This part carries a 50 kg servo motor on its machine and holds the front bearing. We need 3,000 a year. Stations run rearward from the mounting face. Points (x, y) are measured from the shaft's axis, seen from behind, x to the right and y up.

- Machine: 176 mm square seat, 114.3 mm pilot 3 mm high, four M12 screws with washers on a 200 mm diagonal circle, put in from behind.
- Flange: M6 plug, 6 mm long, sunk 0.3 mm into the mounting face at (-59, -62); M6 thread, 6 mm deep, in the top edge at x = 60, station 9.
- Steel bearing, 80 mm outside, stations 28 to 46, fitted from behind. A cover presses it rearward; the bracket must stop it.
- Cover: 104 mm bore for its O-ring, rim back at 12.5, 74.96 mm spigot, three M6 screws evenly on an 85 mm circle.
- Stator face at 59: 164 mm register 3 mm deep, four M8 rods at (-46.5, 79.3) and its quarter turns, 4 mm dowel at (46, 79).
- Live coil heads reach forward to 29.6, between radii 57 and 76. Keep 3 mm of air.

The bearing brings 2 kN across and 0.6 kN along the axis, the stator 87 N m. The bracket runs at about 80 °C, in coolant splash.

Grey iron grows almost as the steel bearing does, so the seat stays close at 80 °C. It is sand cast round one core with 2.5 mm of machining stock, then turned from both sides and painted outside the machined faces.

The bearing's 80.01 mm seat is held within 0.02 mm of the pilot. A 75 mm throat ahead of it centres the cover, and a DIN 472 circlip groove behind it stops the outer ring. The cover's recess ends at station 13. That leaves 0.5 mm under the rim, so the screws clamp the bearing and not the rim.

The front wall is 9 mm thick. Eight ribs tie the hub to the outer wall and end at station 24, clear of the coil heads. Round the heads I bore 159 mm, 30 mm deep, so the air outside them does not depend on where the core lay. A 163.98 mm spigot, 2.5 mm high, centres the stator. Spot faces of 24.5 mm seat the M12 washers.

The model, in CadQuery:

```python
"""Front bracket."""

import math
import cadquery as cq

LEAD = 0.5  # lead-in chamfer of bores and spigots
STOCK = 2.5  # machining stock on the sand castings
TAPER = 1.5  # draft of the outer walls and the ribs, degrees
DRAFT = 1  # draft of the flange and of the room for the coil heads, degrees
CAST_R = 3  # fillet in the castings' corners
FAR = 130  # a radius beyond every turned piece
PITCH = {3: 0.5, 4: 0.7, 5: 0.8, 6: 1, 8: 1.25}  # ISO metric coarse threads
FLANGE, FLANGE_T, FLANGE_CLIP, FLANGE_EDGE = 176, 17, 13.5, 1
MOUNT_PCD, MOUNT_D = 200, 13.5
MOUNT_SEAT_D, MOUNT_SEAT_DEPTH = 24.5, 1.5  # spot faces behind the flange for ISO 7089 M12 washers
PILOT_D, PILOT_H = 114.29, 3
TOP_HOLE_X, TOP_HOLE_AT, TOP_HOLE_M, TOP_HOLE_DEPTH = 60, 9, 6, 6
PLUG_XY, PLUG_M, PLUG_L, PLUG_SEAT_D, PLUG_SEAT_DEPTH = (-59, -62), 6, 6, 15, 0.3
BODY, SHOULDER, SHOULDER_R, HOLLOW, HOLLOW_R = 174, 53, 6, 86.5, 15
TIE_XY = (-46.5, 79.3)
TIE_M = 8
TIE_THREAD = 21
DOWEL_XY = (46, 79)
DOWEL_D = 4
DOWEL_L = 10
DOWEL_OUT = 2.8
SPIGOT_D, SPIGOT_H, SPIGOT_PLAY = 164, 2.5, 0.02  # the spigot fits the stator's register
ROOM_R = 79  # room for the coil heads
HEAD_BORE_R = 79.5
FRONT_HEAD_BORE_L = 30
STACK_AT = 59
FRONT_BEARING = (40, 80, 18)  # 6208: bore, outside, width
SEAT_PLAY = 0.01
FRONT_BEARING_AT = 28  # behind the cover's screws
FRONT_SHOULDER_AT = FRONT_BEARING_AT + FRONT_BEARING[2]
FRONT_GROOVE_D, FRONT_GROOVE_W, FRONT_CLIP_T, FRONT_GROOVE_EDGE = 83.5, 2.65, 2.5, 5.3  # DIN 472, 80 x 2.5
FRONT_WALL, FRONT_HUB_R, FRONT_HUB_END = 9, (59, 47), FRONT_SHOULDER_AT + FRONT_CLIP_T + FRONT_GROOVE_EDGE
THROAT_D = 75  # centres the cover, and widens to the bearing's seat at 45 degrees
RIBS, RIB_T, RIB_TOP, RIB_R = 8, 6, 24, 2
CAP_D = 104
CAP_T = 13
CAP_PCD = 85
CAP_M = 6
CAP_THREAD, CAP_RUN_OUT = 11, 2  # blind, in the bracket's hub; the core hole runs on by so many pitches
CAP_ANGLES = (90, 210, 330)


def tan(degrees):
    return math.tan(math.radians(degrees))


def polar(radius, degrees):
    return radius * math.cos(math.radians(degrees)), radius * math.sin(math.radians(degrees))


def four(x, y):
    """A point, and the same point in the other three quarters."""
    return [(x, y), (-y, x), (-x, -y), (y, -x)]


def rounded(points, corners):
    """The outline through the points, with fillets at the given corners (x, y, radius)."""
    section = cq.Sketch().polygon([*points, points[0]])
    for x, y, radius in corners:
        section = section.vertices(cq.selectors.NearestToPointSelector((x, y, 0))).fillet(radius).reset()
    return section


def turned(points, round_at=(), radius=CAST_R):
    """A round piece from its (r, z) outline, with fillets at the corners of the given numbers."""
    section = rounded(points, [(*points[k], radius) for k in round_at])
    return cq.Workplane("XZ").placeSketch(section).revolve(360, (0, 0, 0), (0, 1, 0))


def tap_drill_depth(size, depth, run_out=3):
    return depth + run_out * PITCH[size]


def tapped_hole(size, depth, run_out=3):
    """A blind thread that runs down from z = 0, with its core hole and the drill's point."""
    core, floor = (size - PITCH[size]) / 2, tap_drill_depth(size, depth, run_out)
    return turned([(0, STOCK), (size / 2, STOCK), (size / 2, -depth), (core, -depth), (core, -floor), (0, -floor - core * tan(31))])


def body_corners(grow):
    """The corners (x, y, radius) of the body's section, grown all round."""
    half, shoulder = BODY / 2 + grow, SHOULDER + grow
    knee = (HOLLOW + grow) * math.sqrt(2) - shoulder
    quarter = [(half, shoulder, SHOULDER_R + grow), (knee, shoulder, HOLLOW_R - grow), (shoulder, knee, HOLLOW_R - grow), (shoulder, half, SHOULDER_R + grow)]
    return [(*four(x, y)[k], radius) for k in range(4) for x, y, radius in quarter]


def body_section(grow, z):
    corners = body_corners(grow)
    return rounded([c[:2] for c in corners], corners).moved(cq.Location((0, 0, z)))


MOUNT_XY = four(*polar(MOUNT_PCD / 2, 45))
CAP_XY = [polar(CAP_PCD / 2, a) for a in CAP_ANGLES]
SPIGOT_R = (SPIGOT_D - SPIGOT_PLAY) / 2
FRONT_SEAT_R = (FRONT_BEARING[1] + SEAT_PLAY) / 2
THROAT_END = FRONT_BEARING_AT - (FRONT_SEAT_R - THROAT_D / 2)
FRONT_GROOVE_AT = FRONT_SHOULDER_AT + FRONT_CLIP_T - FRONT_GROOVE_W
FRONT_RAW = (-PILOT_H - STOCK, STACK_AT + SPIGOT_H + STOCK)
DOWEL_DEPTH = DOWEL_L - DOWEL_OUT


def flange_corners(grow):
    """The corners of the clipped square, grown all round."""
    half, clip = FLANGE / 2 + grow, FLANGE / 2 - FLANGE_CLIP + grow * tan(22.5)
    return [four(*xy)[k] for k in range(4) for xy in ((half, clip), (clip, half))]


def front_outside():
    """The front bracket's outside as cast; the mould parts at the back of the flange."""
    flange = (
        cq.Workplane("XY", origin=(0, 0, -STOCK))
        .polyline(flange_corners((-STOCK - FLANGE_T) * tan(DRAFT))).close()
        .workplane(offset=FLANGE_T + STOCK)
        .polyline(flange_corners(0)).close()
        .loft(ruled=True)
    )
    sections = [body_section((FLANGE - BODY) / 2 - (z - FLANGE_T) * tan(TAPER), z) for z in (FLANGE_T, FRONT_RAW[1])]
    body = cq.Workplane("XY").placeSketch(*sections).loft(ruled=True)
    pilot = cq.Solid.makeCone(PILOT_D / 2 + STOCK - LEAD, PILOT_D / 2 + 2 * STOCK + 1, PILOT_H, cq.Vector(0, 0, FRONT_RAW[0]))
    return flange.union(body).union(cq.Workplane(obj=pilot))


def front_room():
    """The hollow of the front bracket: cover recess, bearing bore and the ribbed room for the coil heads."""
    front, back = FRONT_RAW
    recess, throat, bore, hub_end = CAP_D / 2 - STOCK, THROAT_D / 2 - STOCK, FRONT_SEAT_R - STOCK, FRONT_HUB_END + STOCK
    floor_r = ROOM_R - (back - FRONT_WALL) * tan(DRAFT)
    outline = [(0, front), (recess, front), (recess - LEAD, CAP_T - STOCK), (throat, CAP_T - STOCK), (throat, THROAT_END), (bore, hub_end), (FRONT_HUB_R[1], hub_end),
               (FRONT_HUB_R[0], FRONT_WALL), (floor_r, FRONT_WALL), (ROOM_R, back), (0, back)]
    ribs = (
        cq.Workplane("XY", origin=(0, 0, FRONT_WALL - 1))
        .polarArray((CAP_D / 2 + ROOM_R + 1) / 2, 180 / RIBS, 360, RIBS)
        .rect(ROOM_R + 1 - CAP_D / 2, RIB_T)
        .extrude(RIB_TOP - FRONT_WALL + 1, taper=TAPER)
    )
    # the ribs' flanks and tops are rounded into the room's walls and floor; their long top edges stay sharp
    return (
        turned(outline, round_at=(2, 7, 8))
        .cut(ribs)
        .faces("%PLANE").filter(lambda f: CAP_T < f.Center().z < RIB_TOP + 1)
        .edges().filter(lambda e: e.geomType() != "LINE" or e.Center().z < RIB_TOP - 1)
        .fillet(RIB_R)
    )


FRONT_PILOT = [(PILOT_D / 2 - LEAD, -PILOT_H), (PILOT_D / 2, LEAD - PILOT_H), (PILOT_D / 2, 0), (FAR, 0)]
FRONT_BORE = [(CAP_D / 2 + LEAD, -PILOT_H), (CAP_D / 2, LEAD - PILOT_H), (CAP_D / 2, CAP_T), (THROAT_D / 2 + LEAD, CAP_T), (THROAT_D / 2, CAP_T + LEAD)]
FRONT_SEAT = [(THROAT_D / 2, THROAT_END), (FRONT_SEAT_R, FRONT_BEARING_AT), (FRONT_SEAT_R, FRONT_HUB_END - LEAD), (FRONT_SEAT_R + LEAD, FRONT_HUB_END)]
FRONT_JOINT = [(SPIGOT_R - LEAD, STACK_AT + SPIGOT_H), (SPIGOT_R, STACK_AT + SPIGOT_H - LEAD), (SPIGOT_R, STACK_AT), (FAR, STACK_AT)]
FRONT_HEAD_BORE = [(HEAD_BORE_R, STACK_AT + SPIGOT_H), (HEAD_BORE_R, STACK_AT - FRONT_HEAD_BORE_L), (HEAD_BORE_R - STOCK, STACK_AT - FRONT_HEAD_BORE_L - STOCK)]

between = FRONT_HUB_R[0]
machined = turned([*FRONT_PILOT[::-1], *FRONT_BORE, *FRONT_SEAT, (between, FRONT_HUB_END), *FRONT_HEAD_BORE[::-1], *FRONT_JOINT])
groove = cq.Workplane("XY", origin=(0, 0, FRONT_GROOVE_AT)).circle(FRONT_GROOVE_D / 2).extrude(FRONT_GROOVE_W)
mount_seats = cq.Workplane("XY", origin=(0, 0, FLANGE_T - MOUNT_SEAT_DEPTH)).pushPoints(MOUNT_XY).circle(MOUNT_SEAT_D / 2).extrude(STOCK)

bracket = (
    front_outside()
    .cut(front_room())
    .intersect(machined)
    .cut(groove)
    .edges().filter(lambda e: abs(e.Center().z) < 0.1 and e.geomType() != "CIRCLE")
    .chamfer(FLANGE_EDGE)
    .copyWorkplane(cq.Workplane("YX"))
    .pushPoints(MOUNT_XY)
    .cskHole(MOUNT_D, MOUNT_D + 2 * LEAD, 90, FLANGE_T + 1)
    .cut(mount_seats)
)

cap_hole = tapped_hole(CAP_M, CAP_THREAD, CAP_RUN_OUT).rotate((0, 0, 0), (1, 0, 0), 180)
for x, y in CAP_XY:
    bracket = bracket.cut(cap_hole.translate((x, y, CAP_T)))

tie_hole = tapped_hole(TIE_M, TIE_THREAD)
for x, y in four(*TIE_XY):
    bracket = bracket.cut(tie_hole.translate((x, y, STACK_AT)))

dowel_hole = cq.Workplane("XY", origin=(*DOWEL_XY, STACK_AT)).circle(DOWEL_D / 2).extrude(-(DOWEL_DEPTH + 1))
top_hole = tapped_hole(TOP_HOLE_M, TOP_HOLE_DEPTH).rotate((0, 0, 0), (1, 0, 0), -90).translate((TOP_HOLE_X, FLANGE / 2, TOP_HOLE_AT))
plug_seat = cq.Workplane("XY", origin=(*PLUG_XY, 0)).circle(PLUG_SEAT_D / 2).extrude(PLUG_SEAT_DEPTH)
plug_hole = tapped_hole(PLUG_M, PLUG_L + 2).rotate((0, 0, 0), (1, 0, 0), 180).translate((*PLUG_XY, 0))
bracket = bracket.cut(dowel_hole).cut(top_hole).cut(plug_seat).cut(plug_hole)

result = bracket
```
